The sensor gantry of a workboat has a folded beam, open below, in which most antenna and camera leads run. Close that opening between the legs against spray and snagging lines, yet so that the leads can be reached for service.

From the beam's middle (x) and its aft face (y): the beam is 330 mm wide and reaches x = ±936. Its two lips are 32 mm wide, and the bends at their outer edges take up the first 6 mm. M5 nuts sit in the lips at x = ±270 and ±810, y = 21 and 309. The beam is welded, so these places scatter by about half a millimetre.

Lead bundles climb the legs and enter the beam from below at x = ±895, up to 40 mm thick; leave them free. When the outboard is tilted up, its cowl swings past about 10 mm below the lips. The part bears only its own weight, wind and the boat's shaking. Sun and salt spray, 20 boats a year.

A flat sheet is enough, as the lips support both long edges. I take 2 mm aluminium 5052-H32: at 1,700 x 314 mm it weighs 2.9 kg, which one person can hold overhead while starting a screw. Sheet and screw heads (2.75 mm high) reach 4.75 mm below the lips, which leaves the tilting cowl about 5 mm; so nothing deeper, such as a folded edge, may hang there.

The width leaves 8 mm on each side, so the edges rest on the flat of the lips and not on their 6 mm bends. The length stops at x = ±850. That leaves 86 mm open at each end, where the bundles enter, and any water in the beam can run out there too.

Eight 6.5 mm holes match the nuts. Their 1.5 mm of play around M5 takes up the scatter of a welded beam, and the screw heads, 9.5 mm across, still cover them. The corners have an 8 mm radius for the hands that take the sheet down.

Laser cutting makes outline and holes at once, and powder coating protects all edges from salt.

The part in CadQuery (millimetres):

```python
"""Beam cover."""

import cadquery as cq

BEAM_W = 330
COVER_T, COVER_X = 2, 850
COVER_SCREWS = [(x, y) for x in (-810, -270, 270, 810) for y in (21, BEAM_W - 21)]

result = (
    cq.Workplane("XY", origin=(0, BEAM_W / 2, 0))
    .rect(2 * COVER_X, BEAM_W - 16)
    .extrude(COVER_T)
    .edges("|Z")
    .fillet(8)
    .cut(
        cq.Workplane("XY")
        .pushPoints(COVER_SCREWS)
        .circle(6.5 / 2)
        .extrude(COVER_T)
    )
)
```
